A cast metal juicer stands on a table on two feet and is clamped down. Each foot needs a cover that grips the table and leaves no marks.

Datum: z = 0 at the metal sole, y = 0 at the clamp's axis, the foot pointing along +y.
- Foot at y = 19: sole 20 mm wide, top 17.5 mm wide, 10.5 mm high.
- Foot at its end, y = 49: 18.5, 17.5 and 5.5 mm. It is straight between, with a top crowned by 2 mm and 1 mm corners.
- Dimple in the sole: 6 mm across, at y = 28.
- Inboard of y = 19 the metal sole goes on at the same level and must not touch the table.
- Load: 750 N on each foot, plus sideways push from cranking.
- It must stay on when the juicer is lifted and rinsed.
- Two per juicer: 40,000 a year.

A soft cap that stretches over the foot needs no glue, which rinsing would loosen. I mould it in TPE, which grips wood and is elastic enough to come off the core.

The inside is 0.3 mm smaller than the foot on each side, so the sleeve sits under tension. The outside is 2 mm larger than the foot, which keeps the bare metal inboard off the table. The outer end is closed and its edges are rounded to 0.8 mm.

Tension alone could let it creep off the tapering foot. A bump 4.4 mm across therefore stands 0.5 mm above the floor at y = 28 and snaps into the dimple. It is low enough to strip from the mould.

The sole is about 30 mm long and 19 mm wide over the foot, so 750 N makes some 1.3 MPa. The section is symmetrical, so the same sleeve, turned round, fits either foot.

The part in FreeCAD (millimetres):

```python
"""Foot sleeve."""

import FreeCAD as App
import Part
from FreeCAD import Vector

FOOT = [(0, 20.5, 14, 22, 0.5), (19, 20, 17.5, 10.5, 2), (49, 18.5, 17.5, 5.5, 2)]  # y, width below and above, height, crown
SLEEVE_WALL = 2
SLEEVE_TIGHT = 0.3  # stretch a side
CATCH_Y = 28
BUMP = (5, 0.8)


def foot_section(y, below, above, height, crown, grow=0):
    """A flat sole, leaning sides and a crowned top."""
    side = height + grow - crown
    top_left = Vector(-above / 2 - grow, y, side)
    bottom_left = Vector(-below / 2 - grow, y, -grow)
    bottom_right = Vector(below / 2 + grow, y, -grow)
    top_right = Vector(above / 2 + grow, y, side)
    outline = Part.Wire([
        Part.LineSegment(top_left, bottom_left).toShape(),
        Part.LineSegment(bottom_left, bottom_right).toShape(),
        Part.LineSegment(bottom_right, top_right).toShape(),
        Part.Arc(top_right, Vector(0, y, height + grow), top_left).toShape(),
    ])
    # round the corners on a short bar and take the outline of its near end
    bar = Part.Face(outline).extrude(Vector(0, 1, 0))
    corners = [e for e in bar.Edges if e.BoundBox.YLength > 0.5]
    bar = bar.makeFillet(1 + grow / 4, corners)
    return min(bar.Faces, key=lambda f: f.CenterOfMass.y).OuterWire


def sleeve_outside():
    tip = (FOOT[2][0] + SLEEVE_WALL, *FOOT[2][1:])
    sections = [foot_section(*row, grow=SLEEVE_WALL) for row in (FOOT[1], tip)]
    body = Part.makeLoft(sections, True)
    end = max(body.Faces, key=lambda f: f.CenterOfMass.y)
    return body.makeFillet(0.8, end.Edges)


def sleeve_room():
    bump = Part.makeCone(
        BUMP[0] / 2, BUMP[0] / 2 - BUMP[1], BUMP[1], Vector(0, CATCH_Y, 0), Vector(0, 0, 1)
    )
    sections = [foot_section(*row, grow=-SLEEVE_TIGHT) for row in FOOT[1:]]
    return Part.makeLoft(sections, True).cut(bump)


result = sleeve_outside().cut(sleeve_room())
Part.show(result)
```
